A rover's battery comes out sideways with its door, and the crew needs something to pull on.
1. The pull hangs in two eyes on the door's top edge. Each has a 3.3 mm bore, is 8 mm wide, and is centred 51 mm from the door's middle. The eyes open upward past a thin tongue, so the pull snaps in.
2. Folded, it lies inward over the door. From the eyes' axis there are 4 mm down to the door, 4 mm up to the underside of a running belt and 11.5 mm inward to the housing. The belt is not over the axis: its near flank slopes from 11.5 mm inward at the underside to 8.5 mm inward at 12 mm above the axis.
3. It swings up and outward for use.
4. It takes 30 N from four fingers, spread over 80 mm.
5. It lives in rain and mud. 50 are needed a year.

There are only 8 mm between door and belt, so a thin wire bow suits better than a moulded handle. I bend it from 3 mm stainless 304 wire, which turns freely in the 3.3 mm eyes and is passivated against rust.

The bow is a long bar with both ends curled back. The ends point inward and finish 45 mm from the middle, so each passes right through its eye, which spans 47 to 55 mm. The bar lies 9 mm from the pivot. With half the wire's thickness it reaches 10.5 mm, inside the 11.5 mm allowed. On its way up it passes the belt's flank, which is 12.2 mm from the pivot, by 1.7 mm. Both curls have a 4.5 mm centreline radius, so one bending tool does the whole piece.

With 30 N over 80 mm, the bar's middle sees 15 x (51 - 20) = 465 N mm. On 2.65 mm³ that is 175 MPa, below the yield of soft 304.

The part in FreeCAD (millimetres):

```python
"""Bail."""

import FreeCAD as App
import Part
from FreeCAD import Vector

BAIL_D = 3
BAIL_X = 59
BAIL_R = 4.5
BAIL_END = 14

X = Vector(1, 0, 0)
Z = Vector(0, 0, 1)


def bend(x, angle):
    """Half-turn bend from the end at y = 0 to the long bar."""
    circle = Part.Circle(Vector(x, 0, 0), X, BAIL_D / 2)
    profile = Part.Face(Part.Wire(circle.toShape()))
    return profile.revolve(Vector(x, -BAIL_R, 0), Z, angle)


right_end = Part.makeCylinder(BAIL_D / 2, BAIL_END, Vector(BAIL_X - BAIL_END, 0, 0), X)
right_bend = bend(BAIL_X, -180)
bar = Part.makeCylinder(BAIL_D / 2, 2 * BAIL_X, Vector(-BAIL_X, -2 * BAIL_R, 0), X)
left_bend = bend(-BAIL_X, 180)
left_end = Part.makeCylinder(BAIL_D / 2, BAIL_END, Vector(-BAIL_X, 0, 0), X)

bail = right_end.multiFuse([right_bend, bar, left_bend, left_end]).removeSplitter()

result = bail
Part.show(result)
```
